Four feelers at the corners of a window-cleaning robot tell it when it runs over the edge of a frameless pane. Each slides in a bore, pushed out by a spring, and works an optical sensor.

Heights are from the bore's mouth, away from the glass:
- The bore is 13.4 mm across at the mouth and narrows to 13.1 mm at its roof, 12 mm up. The roof is 2 mm thick with a 4.2 mm hole. The corner under it has a radius of 0.8 mm, which the feeler must clear at full travel.
- The sensor's beam crosses the axis at 23 mm.
- The glass lies 2.2 to 2.9 mm below the mouth. On glass the beam must be broken; past an edge it must be clear.
- Backing up, the pane's edge must push the feeler in again.
- The spring is 9 mm outside, 8.1 mm inside and 11.5 mm long when fitted under the roof. It pushes with about 1 N at most.
- Travel: 4 mm. Wet glass, no lubrication.
- 200,000 a year.

The tip reaches 4 mm below the mouth, so glass pushes the foot in by 1.1 to 1.8 mm. The stem ends 0.8 mm under the beam when the foot is out. Glass therefore lifts it at least 0.3 mm past the beam's axis. The gate leaves up to 0.3 mm more on the tip, so beyond an edge it falls clear of the axis by only 0.5 mm. Both margins are small and need a narrow beam.

The dome has a radius of 6.5 mm. After the deepest drop, 1.8 mm, the pane's edge meets it 44 degrees off its axis, still on the sphere, and can lift it.

A skirt 12.8 mm across guides the foot in the bore. The spring sits inside the skirt, round the stem, which tapers from 3.8 mm at its root to 3.3 mm near its tip. A groove just above the bore's roof takes a 2.3 mm E-clip, which keeps the foot in.

Acetal slides dry and takes up little water. The foot is injection moulded with two slides that form the groove. It is fed at the stem's tip, which keeps the gate off the dome and the sliding skirt.

The part in build123d (millimetres):

```python
"""Foot, drawn fully out. z points away from the glass; the bore's mouth is at z = 1, so heights here are 1 more than those from the mouth."""

from build123d import *

WALL = 2
FOOT_D = 12.8
DOME_D = 10
DOME_R, FOOT_TIP = 6.5, -3  # it drops up to 1.8 past an edge, which then meets the dome 44 degrees off its axis
FOOT_TOP, FOOT_CHAMFER, FOOT_SEAT, FOOT_STROKE, STEM_D = 9, 0.7, 1.5, 4, 3.4
TOWER_Z = FOOT_TOP + FOOT_STROKE + WALL
GROOVE_D = 2.3
GROOVE_Z = (TOWER_Z - 0.05, TOWER_Z + 0.6)
SENSOR_Z = 21.5
BEAM_Z = SENSOR_Z + 2.5
STEM_Z = BEAM_Z - 0.8  # the gate leaves 0.3 more on its tip; on glass the foot is in by 1.1 to 1.8, and its stem breaks the beam


def turned(profile, mode=Mode.ADD):
    """Revolves a polygon of (radius, z) about z."""
    with BuildSketch(Plane.XZ, mode=Mode.PRIVATE) as section:
        Polygon(*profile, align=None)
    revolve(section.sketch, Axis.Z, mode=mode)


r, base, stem, rim = FOOT_D / 2, DOME_D / 2, STEM_D / 2, -0.5
cored, room = DOME_R - 1.6, base - 1.6
on_dome = lambda radius, x: (x, FOOT_TIP + DOME_R - (radius**2 - x**2) ** 0.5)
with BuildPart() as foot:
    with BuildSketch(Plane.XZ):
        with BuildLine():
            ThreePointArc(on_dome(DOME_R, 0), on_dome(DOME_R, base / 2), on_dome(DOME_R, base))
            Polyline(on_dome(DOME_R, base), (base + 0.05, 0.2), (base + 0.4, 0.2), (base + 0.55, rim), (r - 0.3, rim), (r - 0.1, rim + 0.3),
                     (r, FOOT_TOP - FOOT_CHAMFER), (r - FOOT_CHAMFER, FOOT_TOP), (base + 0.1, FOOT_TOP), (base, FOOT_SEAT), (room + 0.1, FOOT_SEAT), on_dome(cored, room))
            ThreePointArc(on_dome(cored, room), on_dome(cored, (room + stem) / 2), on_dome(cored, stem + 0.2))
            Polyline(on_dome(cored, stem + 0.2), (stem - 0.05, STEM_Z - 0.4), (stem - 0.4, STEM_Z), (0, STEM_Z), on_dome(DOME_R, 0))
        make_face()
    revolve(axis=Axis.Z)
    turned([(GROOVE_D / 2, GROOVE_Z[0]), (r, GROOVE_Z[0]), (r, GROOVE_Z[1]), (GROOVE_D / 2, GROOVE_Z[1])], Mode.SUBTRACT)

result = foot.part
```
